To change a nutrunner, the worker takes off this front half of its clamp. The tool's head is a 40 mm cylinder, often oily, and must not slip at 220 Nm. With the tool's axis as datum, the rear half is 30 mm thick, 108 mm round and 100 mm across its flats. Its face lies 0.5 mm behind the axis and has two M10 threads, 21 mm deep and 39 mm to each side, pointing forward. Nothing may snag the worker's gloves or sleeves at the front. The clamp is used indoors and handled all day; 150 caps are made a year.

Grip on an oily head sets the screw force. Two M10 screws of class 10.9 at 65 Nm give about 39 kN each. The bore's crown is eased by 0.3 mm so that the head bears on flanks 45° from the screws' line. With the rear half shaped to match, friction of 0.1 holds 2 x 78 kN/cos 45° x 0.1 x 0.02 m = 440 Nm. Dry threads would cut this to about 280 Nm.

Under a 16 mm hardened washer each screw presses with about 370 MPa, so the cap is 7075-T6. It is milled and anodised.

The outline follows the rear half. The cap's face stops 0.5 mm short of the axis, leaving a 1 mm gap on the tool for the screws to draw on. Screw seats lie 15 mm in front of the axis, in 17 mm recesses that sink the heads. Under each seat 14.5 mm of metal remains. The rims have 1.5 mm chamfers for the hands. The mouths of the recesses are rounded to 0.5 mm all the way round: left sharp, each would run out on its outer side in a lip of about 28°, which can catch a glove or cut a finger. The rounding draws that lip back by 1.6 mm, but the screw heads, whose tops stand 26.5 mm in front of the axis on 1.5 mm washers, still lie within the 108 mm round.

CAD program (build123d, mm):

```python
"""Clamp cap."""

import math
from build123d import *

WRIST_X = 670
TOOL_X = 750
LEAD = 0.5  # lead-in chamfer
CLEAR = {3: 3.4, 4: 4.5, 6: 6.6, 8: 9, 10: 11}
CLAMP_D, CLAMP_W, CLAMP_T, CLAMP_BORE, CLAMP_GAP, CLAMP_EDGE = 108, 100, 30, 40, 1, 1.5
NECK_W, NECK_R = 26, 6.5
NECK_L = TOOL_X - WRIST_X
CROWN_ANGLE, CROWN_EASE = 45, 0.3
CLAMP_SCREW = 10
CLAMP_SCREW_Y = 39
CLAMP_SEAT = 15
CLAMP_SINK_D = 17
CLAMP_MOUTH_R = 0.5  # takes the sharp lip off the recesses' outer sides
UP = (Align.CENTER, Align.CENTER, Align.MIN)
DOWN = (Align.CENTER, Align.CENTER, Align.MAX)


def face_at(point, normal):
    return Plane(origin=point, z_dir=normal).location


def bore(d, depth):
    """A hole down from each current location."""
    Cylinder(d / 2, depth, align=DOWN, mode=Mode.SUBTRACT)


def clamp_outline(side):
    """Plan of the body (side -1), with its neck, or of the cap (side 1)."""
    with BuildSketch() as plan:
        Circle(CLAMP_D / 2)
        Rectangle(2 * CLAMP_D, CLAMP_W, mode=Mode.INTERSECT)
        if side < 0:
            Rectangle(NECK_L + CLAMP_T / 2, NECK_W, align=(Align.MAX, Align.CENTER))
            fillet([v for v in plan.vertices() if -CLAMP_D / 2 < v.X < 0 and abs(abs(v.Y) - NECK_W / 2) < 0.01], NECK_R)
    return plan.sketch


def tool_bore(side):
    """Cut to suit the nutrunner's head, and eased at the crown on that side."""
    r, flank = CLAMP_BORE / 2, math.radians(CROWN_ANGLE)
    ends = [(side * r * math.cos(flank), s * r * math.sin(flank)) for s in (-1, 1)]
    with BuildSketch() as section:
        with BuildLine():
            ThreePointArc(ends[0], (side * (r + CROWN_EASE), 0), ends[1])
            ThreePointArc(ends[1], (-side * r, 0), ends[0])
        make_face()
    return section.sketch


def clamp_half(side):
    with BuildPart() as half:
        extrude(clamp_outline(side), CLAMP_T / 2, both=True)
        rims = half.edges().group_by(Axis.Z)
        chamfer([e for e in rims[0] + rims[-1] if e.center().X > 1 - NECK_L - CLAMP_T / 2], CLAMP_EDGE)
        with Locations((side * CLAMP_GAP / 2, 0, 0)):
            Box(CLAMP_D, CLAMP_D, CLAMP_D, align=(Align.MAX if side > 0 else Align.MIN, Align.CENTER, Align.CENTER), mode=Mode.SUBTRACT)
        with Locations(*[Location((side * CLAMP_GAP / 2, 0, s * CLAMP_T / 2), (0, 45, 0)) for s in (-1, 1)]):
            Box(LEAD * math.sqrt(2), CLAMP_D, LEAD * math.sqrt(2), mode=Mode.SUBTRACT)
        extrude(tool_bore(side), CLAMP_T, both=True, mode=Mode.SUBTRACT)
    return half.part


with BuildPart() as cap:
    add(clamp_half(1))
    with Locations(*[face_at((CLAMP_SEAT, s * CLAMP_SCREW_Y, 0), (1, 0, 0)) for s in (-1, 1)]):
        Cylinder(CLAMP_SINK_D / 2, CLAMP_D, align=UP, mode=Mode.SUBTRACT)
        bore(CLEAR[CLAMP_SCREW], CLAMP_SEAT)
    front = cap.faces().filter_by(GeomType.CYLINDER).sort_by(SortBy.AREA)[-1]  # the round, with the recesses' mouths in it
    fillet([e for mouth in front.inner_wires() for e in mouth.edges()], CLAMP_MOUTH_R)

result = cap.part
```
